The rotor of a small outrunner motor needs a top that joins its steel ring to the shaft and carries the propeller. Call the ring's upper edge z = 0. The ring is 29.5 mm outside and 27.3 mm inside, and 14 magnets, 4.6 mm wide and 2 mm thick, stand evenly spaced inside it with their tops at z = -1. The shaft's seat is 5.51 mm across, above a 7.8 mm collar whose top is at z = 0.5. The propeller's hub sits at z = 3.5, and the fixed winding reaches z = 0.1. The part turns at 28,000 rpm, passes 0.115 N m and must let the winding's heat out. A quadcopter has four, so 1,200 are made a year.

At 28,000 rpm the ring, the shaft and this part must run true to each other, so the spigot and the bore are turned in one chucking, in aluminium 6061-T6. The dome, windows and slots follow, then black anodising with the seats masked.

The spigot is 27.33 mm across, a 0.03 mm press in the ring. Below it, 14 slots, 4.7 mm wide and 1.5 mm deep, leave teeth that space the magnets with 0.1 mm of play, so no jig is needed when they are glued.

The ceiling lies at z = 0.5, which clears the winding by 0.4 mm. The hub is 3 mm thick there, with a 5.5 mm bore and a flat 10 mm seat for the propeller. Five large and five narrow windows open the dome over the coils. The spokes between them are 1.6 mm wide at the narrowest, and ten of them share the small torque.

CAD program (FreeCAD, mm):

```python
"""Bell cap. z = 0 is the seam with the flux ring, which is pressed over the spigot; each magnet goes up between two of the spigot's teeth."""

import math
import FreeCAD as App
import Part
from FreeCAD import Vector

STATOR_D = 23
POLES = 14
MAGNET_T = 2
MAGNET_W = 4.6
AIR_GAP = 0.15
COMB_H, COMB_SLOT = 1.5, MAGNET_W + 0.1  # the teeth under the cap that space the magnets
RING_PRESS = 0.03
LEAD_IN = 0.3
BELL_D = 29.5
SEAM_BREAK = 0.2
RING_BORE = STATOR_D + 2 * (AIR_GAP + MAGNET_T)
CAP_H, CAP_RIM, CAP_SEAT_R, CAP_CROWN = 3.5, 1.3, 5, 22
SPIGOT_H, SPIGOT_BORE, CAP_CEILING, CAP_BORE = 1, 25, 0.5, 5.5
CAP_WINDOWS, WINDOW_FLOOR = 5, 0.2
LARGE_WINDOW = [((8.9, 0), 3.2), ((11.2, -1.5), 2.1), ((11.2, 1.5), 2.1)]
SMALL_WINDOW = [((9.2, 0), 0.8), ((12.4, 0), 1.15)]
ORIGIN, AXIS = Vector(0, 0, 0), Vector(0, 0, 1)


def belt(rounds):
    """The face inside a belt laid anticlockwise round lobes (radius > 0) and hollows (radius < 0)."""
    ways = []
    for (a, ra), (b, rb) in zip(rounds, rounds[1:] + rounds[:1]):
        lean = (rb - ra) / math.dist(a, b)
        ways.append(math.degrees(math.atan2(b[1] - a[1], b[0] - a[0]) - math.asin(round(lean, 12))))
    arcs = []
    for k, ((x, y), r) in enumerate(rounds):
        turn = math.copysign(1, r)
        start = ways[k - 1] - 90 * turn
        sweep = turn * (turn * (ways[k] - ways[k - 1]) % 360)
        angles = [math.radians(start + sweep * t) for t in (0, 0.5, 1)]
        arcs.append([Vector(x + abs(r) * math.cos(a), y + abs(r) * math.sin(a), 0) for a in angles])
    edges = []
    for arc, following in zip(arcs, arcs[1:] + arcs[:1]):
        edges.append(Part.Arc(*arc).toShape())
        if (arc[2] - following[0]).Length > 1e-4:
            edges.append(Part.LineSegment(arc[2], following[0]).toShape())
    return Part.Face(Part.Wire(edges))


rim, spigot, bore, tips = BELL_D / 2, (RING_BORE + RING_PRESS) / 2, CAP_BORE / 2, -SPIGOT_H - COMB_H

outline = [(CAP_SEAT_R, CAP_H), (bore, CAP_H), (bore, CAP_CEILING + LEAD_IN), (bore + LEAD_IN, CAP_CEILING), (SPIGOT_BORE / 2, CAP_CEILING),
           (SPIGOT_BORE / 2, tips), (spigot - LEAD_IN, tips), (spigot, tips + LEAD_IN), (spigot, 0),
           (rim - SEAM_BREAK, 0), (rim, SEAM_BREAK), (rim, CAP_RIM)]
points = [Vector(r, 0, z) for r, z in outline]
chord = points[0] - points[-1]
rise = CAP_CROWN - math.sqrt(CAP_CROWN**2 - (chord.Length / 2) ** 2)
top = (points[0] + points[-1]) * 0.5 + Vector(chord.z, 0, -chord.x) * (rise / chord.Length)
crown = Part.Arc(points[-1], top, points[0]).toShape()
profile = Part.Face(Part.Wire(Part.makePolygon(points).Edges + [crown]))
cap = profile.revolve(ORIGIN, AXIS, 360)

slot = Part.makeBox(2 * MAGNET_T, COMB_SLOT, COMB_H, Vector(spigot - MAGNET_T, -COMB_SLOT / 2, tips))
cap = cap.cut([slot.rotated(ORIGIN, AXIS, k * 360 / POLES) for k in range(POLES)])

windows = []
for rounds, first in ((LARGE_WINDOW, 0), (SMALL_WINDOW, 180 / CAP_WINDOWS)):
    window = belt(rounds).extrude(Vector(0, 0, CAP_H)).translated(Vector(0, 0, WINDOW_FLOOR))
    windows += [window.rotated(ORIGIN, AXIS, first + k * 360 / CAP_WINDOWS) for k in range(CAP_WINDOWS)]
cap = cap.cut(windows)

result = cap
Part.show(result)
```
